- Last gear of a toy servo: turns the bat's shaft and a position sensor. 20,000 a year.
- Datum: its axis, z 0 on the deck below. The deck is 1.5 mm thick and has a 4.6 mm bearing hole.
- Driven by 11 teeth, module 0.6, shift +0.25, 11.35 mm away, z 4.9 to 10.9; reduction 27:11.
- Upper bearing: 7.1 mm bore, z 15.9 to 18.3. Stops above the wheel at z 10.7.
- Passing wheels: one reaches within 3.0 mm of the axis at z 0.3 to 1.8, one within 3.8 mm at z 10.9 to 14.8.
- Sensor: 4 mm D-bore, flat 1.5 mm from the axis, z -16.5 to -14.7. Under it lies a board with a 4.8 mm hole, z -17.8 to -16.8. The flat lies 90 degrees anticlockwise from the bat, seen from above.
- Bat shaft: 4.3 mm, 3.4 mm over two flats square to the bat; pushed in by hand from z 25.2.
- Torque: up to 0.54 N m, by hand. Full turns allowed.

The worst load is a hand on the bat: 0.54 N m at an 8.1 mm pitch radius is 67 N on the teeth. With 5.7 mm of shared face and a form factor of 0.3, that is 65 MPa. Moist glass-filled PA6 bears about 100, so it is moulded in that.

The passing wheels set the thickness of the body. The journal above is 7.1 mm at its root and clears one wheel by 0.25 mm. The 5.5 mm hub below clears the other by about 0.3 mm. A 4.5 mm spigot runs in the deck, and a flatted tail turns the sensor.

The shaft's socket is 10.3 mm deep. Flats carry the torque. Two lands, 0.8 mm wide, grip only in its lowest 2.9 mm, where the journal's wall is thick. Below the socket a narrow core keeps the hub's walls even, and the wheel is hollowed to a 1.8 mm web. The spigot and tail are solid, 4 to 4.5 mm thick, and shrink more, which the tool must allow for. There is no end stop.

CAD program (CadQuery, mm):

```python
"""Output gear. The top of the deck, z 0 in the brief, lies at z 22.7 here; +x is the way the bat points. It has no stop: a hand can turn it right round."""

import math
import cadquery as cq

DRAFT, CHAMFER = 0.5, 0.3
FINE_GRIP = 0.01
SHAFT_D = 4.3
SHAFT_FLATS, SHAFT_SEAT, SHAFT_MOUTH = 3.4, 10.3, 7.4  # the socket grips below its mouth, in the thick journal
SOCKET_PLAY = 0.14
FLATS_PLAY = 0.04
LAND_W = 0.8
OUTPUT_GRIP = 0.02
LOW_SEAM = 4.9
DECK_Z = 21.2
DECK_T = 1.5
DECK_TOP = DECK_Z + DECK_T
MESHES = [(8, 46, 0.35, 0.4), (10, 44, 0.35, 0.35), (10, 32, 0.45, 0.3), (11, 27, 0.6, 0.25)]
PINION_ADDENDUM, WHEEL_ADDENDUM, TIP_CLEARANCE, BACKLASH, PRESSURE_ANGLE = 1.25, 0.78, 0.3, 0.2, 20  # in modules, and degrees
END_FLOAT = 0.1
OUTPUT_FACE = 6
OUTPUT_Z = 27.3
WEB_T = 1.8
OUTPUT_TOP, JOURNAL_D, JOURNAL_TOP, NECK_D = 47.9, 7, 42, 6.1
SPIGOT_D, HUB_D = 4.5, 5.5
POT_H = 2.1
POT_BORE = 4
POT_FLAT = 1.5
DRIVER_T = 1
DRIVER_TOP = LOW_SEAM + DRIVER_T
BAT_MIDDLE = 180
POT_TURN = 90 - BAT_MIDDLE  # in the middle of the swing the potentiometer's flat faces its lugs, and its wiper stands at mid-track


def lean(height, draft=DRAFT):
    return abs(height) * math.tan(math.radians(draft))


def level(z):
    return cq.Workplane("XY", origin=(0, 0, z))


def turned(*points):
    """A round body about the z axis, from the (radius, z) points of its half section."""
    return cq.Workplane("XZ").polyline(points).close().revolve(360, (0, 0, 0), (0, 1, 0))


def shaft_section(d, flats):
    return cq.Sketch().circle(d / 2).rect(flats, 2 * d, mode="i")


def socket_section(grip, wider=0):
    return (
        cq.Sketch()
        .circle((SHAFT_D + SOCKET_PLAY + wider) / 2)
        .rect(LAND_W - wider, 2 * SHAFT_D, mode="s")
        .circle((SHAFT_D - grip + wider) / 2)
        .rect(SHAFT_FLATS + FLATS_PLAY + wider, 2 * SHAFT_D, mode="i")
        .clean()
    )


def sunk(z, depth, top, bottom):
    """A tapered hole from its section at z to its section so far below."""
    return level(z).placeSketch(bottom.moved(cq.Location(cq.Vector(0, 0, -depth))), top).loft()


def teeth(plane, count, module, shift, addendum, dedendum):
    """Involute spur teeth with rounded roots, the first on +x."""
    angle, pitch = math.radians(PRESSURE_ANGLE), count * module / 2
    base, tip, foot = pitch * math.cos(angle), pitch + module * addendum, pitch - module * dedendum
    involute = lambda r: math.tan(math.acos(base / r)) - math.acos(base / r)
    thickness = module * (math.pi / 2 + 2 * shift * math.tan(angle) - BACKLASH / 2)
    half = lambda r: thickness / (2 * pitch) + involute(pitch) - involute(max(r, base))
    point = lambda r, turn: (r * math.cos(turn), r * math.sin(turn))
    start, step = max(base, foot), 2 * math.pi / count
    middle = (start + tip) / 2
    outline = plane.moveTo(*point(foot, -half(foot)))
    for k in range(count):
        turn = k * step
        if foot < base:
            outline = outline.lineTo(*point(base, turn - half(base)))
        outline = (
            outline.threePointArc(point(middle, turn - half(middle)), point(tip, turn - half(tip)))
            .lineTo(*point(tip, turn + half(tip)))
            .threePointArc(point(middle, turn + half(middle)), point(start, turn + half(start)))
        )
        if foot < base:
            outline = outline.lineTo(*point(foot, turn + half(foot)))
        outline = outline.threePointArc(
            point(foot - module * TIP_CLEARANCE, turn + step / 2), point(foot, turn + step - half(foot))
        )
    return outline.close()


OUTPUT_FACE_Z = OUTPUT_Z + OUTPUT_FACE

web, shoulder, key, opening = OUTPUT_FACE_Z - WEB_T, DECK_TOP + END_FLOAT, DRIVER_TOP + POT_H + 0.4, 2 * lean(SHAFT_MOUTH) + OUTPUT_GRIP

_, count, module, shift = MESHES[3]
wheel = teeth(level(OUTPUT_Z), count, module, -shift, WHEEL_ADDENDUM, PINION_ADDENDUM).extrude(OUTPUT_FACE)
recess = turned((0, OUTPUT_Z), (11 / 2, OUTPUT_Z), (11 / 2 - lean(web - OUTPUT_Z), web), (0, web))

journal_r = (JOURNAL_D + 0.1) / 2
journal_end = journal_r - lean(JOURNAL_TOP - OUTPUT_FACE_Z)
spindle = turned(
    (0, key),
    (SPIGOT_D / 2 - 0.1 - lean(DECK_Z - key), key),
    (SPIGOT_D / 2 - 0.1, DECK_Z),
    (SPIGOT_D / 2, DECK_Z),
    (SPIGOT_D / 2, shoulder),
    (HUB_D / 2 - lean(web - shoulder), shoulder),
    (HUB_D / 2, web),
    (HUB_D / 2, OUTPUT_FACE_Z),
    (journal_r, OUTPUT_FACE_Z),
    (journal_end + lean(CHAMFER), JOURNAL_TOP - CHAMFER),
    (journal_end - CHAMFER, JOURNAL_TOP),
    (NECK_D / 2, JOURNAL_TOP),
    (NECK_D / 2 - lean(OUTPUT_TOP - JOURNAL_TOP), OUTPUT_TOP),
    (0, OUTPUT_TOP),
)

# the tail that turns the potentiometer
tail_d = POT_BORE + FINE_GRIP
tail_section = cq.Sketch().circle(tail_d / 2).push([(-POT_FLAT - tail_d / 2, 0)]).rect(tail_d, tail_d, mode="s")
tail = (
    level(DRIVER_TOP - 0.4)
    .placeSketch(tail_section)
    .extrude(key - DRIVER_TOP + 0.4)
    .faces("<Z")
    .edges()
    .chamfer(CHAMFER)
    .rotate((0, 0, 0), (0, 0, 1), POT_TURN)
)

seat = OUTPUT_TOP - SHAFT_SEAT
socket = level(seat).placeSketch(socket_section(OUTPUT_GRIP)).extrude(SHAFT_SEAT)
socket_opening = sunk(
    OUTPUT_TOP,
    SHAFT_MOUTH,
    socket_section(OUTPUT_GRIP, opening),
    socket_section(OUTPUT_GRIP, opening - 2 * lean(SHAFT_MOUTH)),
)

# the lead-in of the socket
mouth_d, mouth_flats = SHAFT_D + SOCKET_PLAY + CHAMFER, SHAFT_FLATS + SOCKET_PLAY + CHAMFER
narrowing = 2 * lean(2 * CHAMFER, 25)
socket_mouth = sunk(
    OUTPUT_TOP,
    2 * CHAMFER,
    shaft_section(mouth_d, mouth_flats),
    shaft_section(mouth_d - narrowing, mouth_flats - narrowing),
)

bore_r, bore_end = (SHAFT_FLATS - 0.6) / 2, shoulder + 1.5
bore = turned((0, bore_end), (bore_r - lean(seat - bore_end, 1.5), bore_end), (bore_r, seat), (0, seat))

result = (
    wheel.cut(recess)
    .union(spindle)
    .union(tail)
    .cut(socket)
    .cut(socket_opening)
    .cut(socket_mouth)
    .cut(bore)
)
```
